A small drone shows a red light at its tail. Two red LEDs stand inside, and this part closes the opening in front of them.

Datum: middle of the tail wall's lower edge, on its outer face.
- The wall is 1.2 mm thick and leans forward 12.8° as it rises.
- Its opening is 12.0 mm wide at the top, 6.8 mm above the datum, and widens 1° a side down to the edge, where it is open.
- Another shell closes the opening from below at height 0.
- Inside, a rib hangs down to 8.1 mm above the datum. The LED board's face is 6.4 mm forward of the datum.
- The outside must be flush, and a finger must not pull the part out.
- It is fitted before the two shells are joined.
- Dry use; 200,000 a year.

The part has to pass red light and stay put, so it is moulded in red polycarbonate, which is clear and tough. The window is 11.9 mm wide and follows the wall's 12.8° slope, so it ends flush outside.

Behind it a flange 1.0 mm thick and 15 mm wide overlaps the wall by about 1.4 mm at each side and 0.9 mm at the top. It gives the glue a face and keeps the lens from being pulled outward. Its top, at 7.7 mm, stays under the rib at 8.1 mm. The lower edge is plain, because the other shell closes the opening there.

Window and flange together are 2.2 mm thick, which leaves at least 2.4 mm to the LED board. The mould parts in the flange, so no seam crosses the visible face.

CAD program (FreeCAD, mm):

```python
"""Tail lens. A red window in the tail, glued by its flange.
Drawn in its place in the drone: z is up, +y points aft, and the brief's datum is at (0, TAIL, DECK) = (0, 50.2, 22.2)."""

import math
import FreeCAD as App
import Part
from FreeCAD import Vector

WALL, RIB = 1.2, 1.0
TAIL = 50.2
DECK = 22.2
PLATEAU = (16.3, 37.2)
TAIL_LENS_HALF, TAIL_LENS_TOP = 6.0, 29.0

TAIL_SLOPE = 3.4 / (PLATEAU[1] - DECK)


def tail_point(x, z, depth):
    """The point at x and z that lies a depth behind the sloping tail face."""
    return Vector(x, TAIL - TAIL_SLOPE * (z - DECK) - depth * math.hypot(1, TAIL_SLOPE), z)


def layer(outer, inner, half, bottom, top):
    """A plate parallel to the tail face, between two depths behind it."""
    points = [
        tail_point(-half, bottom, outer),
        tail_point(-half, top, outer),
        tail_point(-half, top, inner),
        tail_point(-half, bottom, inner),
    ]
    profile = Part.Face(Part.makePolygon(points + points[:1]))
    return profile.extrude(Vector(2 * half, 0, 0))


window = layer(0, WALL + 0.2, TAIL_LENS_HALF - 0.05, DECK + 0.1, TAIL_LENS_TOP - 0.05)
flange = layer(WALL, WALL + RIB, TAIL_LENS_HALF + 1.5, DECK + 0.1, TAIL_LENS_TOP + 0.9)

result = window.fuse(flange).removeSplitter()
Part.show(result)
```
